At the top of a robot's upper arm, this housing holds the elbow's drive. Its origin is where the elbow axis (y) crosses the arm's axis (z, up).

From below comes a tube with a Ø93.8 end, which stops at z = -76 and is to be bonded. A Ø112 reducer fills y = -10 to 32, with its motor plate, also Ø112, in front to y = -20; eleven M4 screws on Ø104 reach that plate from behind, with no screw toward the tube. Two M5 grease plugs in the plate's rim, at y = -14.5, are reached from outside, one 15° below +x and one 75° above it. A cable guide with a Ø96 × 1.5 flange lies behind the reducer; a 9 mm wide ear on the flange, 15° from the top toward -x, keeps it from turning. Nine leads pass from the tube into a Ø91 ring chamber there, gripped on the way by a 36 × 9 mm rubber block; two more go forward to the motor, through a rubber insert that closes their window. The forearm's housing turns past at y = 47.5 out to radius 52; from radius 57 on it slopes away, from y = 50 there to 53.8 at radius 72 and 57 at radius 84, and comes no nearer beyond. A felt ring in it, Ø91 inside and Ø97 outside, rubs on this housing's back face and closes the chamber. Peak loads are 250 N·m about the elbow axis and at most 1310 N·m of bending from the tube. We build 400 a year, for use in coolant mist.

A ring and a tube socket at right angles, with cable ways between them, suit an A356 sand casting with two cores. The bores are then milled from three sides.

The Ø112 bore is open at the front, so reducer and motor plate slide in from there. They meet a ledge 7.5 mm thick, through which the M4 screws pass from behind. Their heads sit in notches open to the rim and end at y = 43.5, below the back face at 46.5. That face leaves the turning forearm 1 mm, and it is milled out to radius 72 because the forearm's cast skin sweeps beyond the ring.

The place without a screw is used for a 30 × 13.2 mm duct from tube to chamber. The rubber block has its pocket across this duct, under a recess for a plate. A 60 × 16 mm window leads to the motor in front. The socket is 28 mm deep with an 11 mm wall, thinned to 5 mm at the back where the forearm's housing folds past; even 1310 N·m gives only 6.7 MPa in the bond, and two pins secure it.

The model, in CadQuery:

```python
"""Elbow bracket."""

import math
import cadquery as cq

DRAFT = 1.1
ALLOWANCE = 2.5
SLOPE = math.tan(math.radians(DRAFT))
LEAD = 0.5
PITCH = {2.5: 0.45, 3: 0.5, 4: 0.7, 5: 0.8, 6: 1, 8: 1.25, 10: 1.5}
CLEARANCE = {2.5: 2.9, 2.9: 3.4, 3: 3.4, 4: 4.5, 5: 5.5, 6: 6.6, 8: 9}
COUNTERBORE = {2.5: 5, 2.9: 6.5, 3: 6.5, 4: 8, 5: 10, 6: 11, 8: 14}
MARK_WIDTH, MARK_DEPTH, MARK_LENGTH = 4, 1.5, 9  # zero marks: a pair of slots across each joint, lined up with a key
LID_THICK = 2
SOCKET_R = 58
UPPER_SEAT_R = 47
PIN_ANGLE = 40
RING_R, RING_FRONT, RING_SOCKET, DISH_R = 62.5, -20, -104, 71
RING_FLANK, ROUND = (62, (-SOCKET_R, 0.7), (55, 0.85)), 0.55  # the section from which the socket flows out of the ring
WINDOW_AT, WINDOW_HALF, WINDOW_WIDTH, WINDOW_TOP = -29, 30, 16, -53
RING_KNEE, RING_STEP, RING_STEP_R, RING_BACK, RING_BACK_R, RING_TUBE_END = 24, 37, 58, 46.5, 52.5, -76
RING_FACED_R = 72  # the ring's back is faced so far out, where the elbow's cast skin sweeps over it
DUCT_AT = (-2, 38.4)
DUCT_HALF = 15
DUCT_WIDTH = 13.2
DUCT_TOP = -38
GRIP_AT = -64.5
GRIP_SIZE = (36, 9)
GRIP_FLOOR = 29
GRIP_BRIDGE = 24
GRIP_PLATE = (56, 15)
GRIP_SCREW_AT = 23
J3_AT = -10
J3_R = 56
J3_BODY = 42
J3_PORT_AT = -14.5
J3_PORT_ANGLES = (-75, 15)
J3_MARK_ANGLE = -15
LOOP_R = 45.5
LANE_PLAY = 0.3
COMB_FLANGE_R = 48
COMB_FLANGE = 1.5
COMB_EAR_D = 9
COMB_EAR_ANGLE = 105
ELBOW_BOSS_R = 52
J3_SCREW_D, J3_SCREW_GRIP, J3_SCREW_R = 4, 49.5, 52
J3_SCREW_ANGLES = (-60, 300, 11)  # start, sweep and count; none at the tube
J3_PLUG_D = 5  # grease in below, out above
GRIP_SCREW_D, GRIP_SCREW_LENGTH = 3, 10
PIN_D, UPPER_PIN = 6, 16


def about_y(points):
    """A half section through (r, y) or (r, y, corner radius), revolved about Y."""
    section = cq.Sketch().polygon([p[:2] for p in points + points[:1]])
    for p in points:
        if len(p) > 2:
            section = section.vertices(cq.NearestToPointSelector((p[0], p[1], 0))).fillet(p[2]).reset()
    plane = cq.Plane(origin=(0, 0, 0), xDir=(0, 0, 1), normal=(-1, 0, 0))
    return cq.Workplane(plane).placeSketch(section).revolve()


def at_y(y, x=0, z=0):
    """A plane across Y with the link's own x and z; it looks toward -Y."""
    return cq.Workplane("XZ", origin=(x, y, z))


def radial_slots(y, inner, outer, width, start, sweep=360, count=1):
    """Slots across Y that point outward, with their end centres at the radii inner and outer."""
    return at_y(y).polarArray((inner + outer) / 2, start, sweep, count).slot2D(outer - inner + width, width)


def grip_pocket(y, size, corner, grow=0):
    """A rounded pocket for the cable clamp, from y out through the back."""
    return (
        at_y(y, DUCT_AT[0], GRIP_AT)
        .rect(size[0] + 2 * grow, size[1] + 2 * grow)
        .extrude(y - SOCKET_R)
        .edges("|Y")
        .fillet(corner + grow)
    )


def flowing(z, side, front, back):
    """A smooth section across Z, widest at the parting; front and back are each a y and a fullness, which is ROUND on a circle."""
    (f, f_full), (b, b_full) = front, back
    quarters = [
        [(side, 0), (side, b_full * b), (b_full * side, b), (0, b)],
        [(0, b), (-b_full * side, b), (-side, b_full * b), (-side, 0)],
        [(-side, 0), (-side, f_full * f), (-f_full * side, f), (0, f)],
        [(0, f), (f_full * side, f), (side, f_full * f), (side, 0)],
    ]
    return cq.Wire.assembleEdges([cq.Edge.makeBezier([cq.Vector(x, y, z) for x, y in q]) for q in quarters])


def bracket_casting():
    back = RING_BACK + ALLOWANCE
    ring = about_y([
        (0, -70), (RING_R - 70 * SLOPE, -70), (RING_R, 0), (RING_R - 0.5, RING_KNEE, 40),
        (RING_STEP_R, RING_STEP), (RING_BACK_R - 1.5, back + 2), (0, back + 2),
    ])
    socket = cq.Solid.makeLoft(
        [flowing(RING_SOCKET - 6, SOCKET_R, (-SOCKET_R, ROUND), (SOCKET_R, ROUND)), flowing(-3, *RING_FLANK)], True
    )
    dish = about_y([(0, -80), (DISH_R + 1, -80), (DISH_R - 1, RING_FRONT, 14), (0, RING_FRONT)])
    # the back falls away where the folded elbow passes
    fall = about_y([(0, back), (SOCKET_R, back), (92, 55.5), (130, 55.5), (130, 80), (0, 80)])
    return ring.union(cq.Workplane(obj=socket)).cut(dish).cut(fall)


def bracket_core():
    """The cast pocket between the tube and the ring."""
    low = RING_TUBE_END - 6
    front = cq.Workplane(origin=(0, RING_FRONT + 6, low - 1)).box(
        2 * SOCKET_R, SOCKET_R, SOCKET_R, centered=(True, False, False)
    ).translate((0, -SOCKET_R, 0))
    # the cable clamp's pocket lies in solid metal
    bridge = cq.Workplane(origin=(0, GRIP_BRIDGE, RING_TUBE_END + 4)).box(
        2 * SOCKET_R, SOCKET_R, SOCKET_R, centered=(True, False, False)
    )
    pocket = cq.Workplane(origin=(0, 0, low)).circle(39.5).extrude(-RING_R - low)
    return pocket.cut(front).cut(bridge).faces(">Z").edges().fillet(4)


body = J3_AT + J3_BODY
recess = body + COMB_FLANGE + LANE_PLAY
part = bracket_casting().cut(bracket_core())
part = part.cut(about_y([
    (0, RING_FRONT - 1), (J3_R + 1.5, RING_FRONT - 1), (J3_R, RING_FRONT + LEAD), (J3_R, body),
    (COMB_FLANGE_R + LANE_PLAY, body), (COMB_FLANGE_R + LANE_PLAY, recess), (LOOP_R, recess), (LOOP_R, RING_BACK),
    (RING_FACED_R, RING_BACK), (RING_FACED_R, 60), (0, 60),
]))

# the bore of the tube socket with its lead-in, and the facing of its end
part = part.cut(
    cq.Workplane("XZ")
    .polyline([
        (0, RING_TUBE_END), (UPPER_SEAT_R, RING_TUBE_END), (UPPER_SEAT_R, RING_SOCKET + LEAD),
        (UPPER_SEAT_R + LEAD, RING_SOCKET), (UPPER_SEAT_R + 20, RING_SOCKET),
        (UPPER_SEAT_R + 20, RING_SOCKET - 10), (0, RING_SOCKET - 10),
    ])
    .close()
    .revolve()
)

# cable ways from the tube: the window to the J3 motor, and the duct to the ring chamber
part = part.cut(
    cq.Workplane(origin=(0, WINDOW_AT, RING_TUBE_END))
    .slot2D(2 * WINDOW_HALF, WINDOW_WIDTH)
    .extrude(WINDOW_TOP - RING_TUBE_END)
)
part = part.cut(
    cq.Workplane(origin=(*DUCT_AT, RING_TUBE_END))
    .slot2D(2 * DUCT_HALF, DUCT_WIDTH)
    .extrude(DUCT_TOP - RING_TUBE_END)
)
part = part.cut(grip_pocket(GRIP_FLOOR, GRIP_SIZE, 3))
part = part.cut(grip_pocket(RING_BACK, GRIP_PLATE, 4, 0.5))

# the cable guide's ear, which keeps the guide from turning
part = part.cut(
    radial_slots(body, LOOP_R + 1, COMB_FLANGE_R + 2, COMB_EAR_D + 1, COMB_EAR_ANGLE).extrude(body - recess)
)

pitch = PITCH[GRIP_SCREW_D]
depth = math.ceil(GRIP_SCREW_LENGTH - LID_THICK + 1.5 * pitch)
for d, deep in ((GRIP_SCREW_D, depth), (GRIP_SCREW_D - pitch, depth + 2 * pitch)):
    part = part.cut(
        at_y(RING_BACK, DUCT_AT[0], GRIP_AT)
        .pushPoints([(GRIP_SCREW_AT, 0), (-GRIP_SCREW_AT, 0)])
        .circle(d / 2)
        .extrude(deep)
    )

mark_r = ELBOW_BOSS_R - MARK_DEPTH + MARK_WIDTH / 2
part = part.cut(radial_slots(RING_BACK, mark_r, mark_r + 8, MARK_WIDTH, J3_MARK_ANGLE).extrude(MARK_LENGTH))

# the seats of the J3 case screws, open to the rim
seat = J3_AT + J3_SCREW_GRIP
part = part.cut(
    at_y(seat)
    .polarArray(J3_SCREW_R, *J3_SCREW_ANGLES)
    .circle(CLEARANCE[J3_SCREW_D] / 2)
    .extrude(J3_SCREW_GRIP - J3_BODY)
)
part = part.cut(
    radial_slots(seat, J3_SCREW_R, 1.1 * J3_SCREW_R, COUNTERBORE[J3_SCREW_D], *J3_SCREW_ANGLES).extrude(-30)
)

for angle in J3_PORT_ANGLES:
    part = part.cut(
        cq.Workplane("YZ", origin=(J3_R - 1.1, J3_PORT_AT, 0))
        .circle(CLEARANCE[J3_PLUG_D] / 2)
        .extrude(RING_R - J3_R + 4)
        .rotate((0, 0, 0), (0, 1, 0), angle)
    )
for angle in (-PIN_ANGLE, PIN_ANGLE):
    part = part.cut(
        at_y(SOCKET_R + 4, z=(RING_SOCKET + RING_TUBE_END) / 2)
        .circle(PIN_D / 2)
        .extrude(UPPER_PIN + 4)
        .rotate((0, 0, 0), (0, 0, 1), angle)
    )

result = part
```
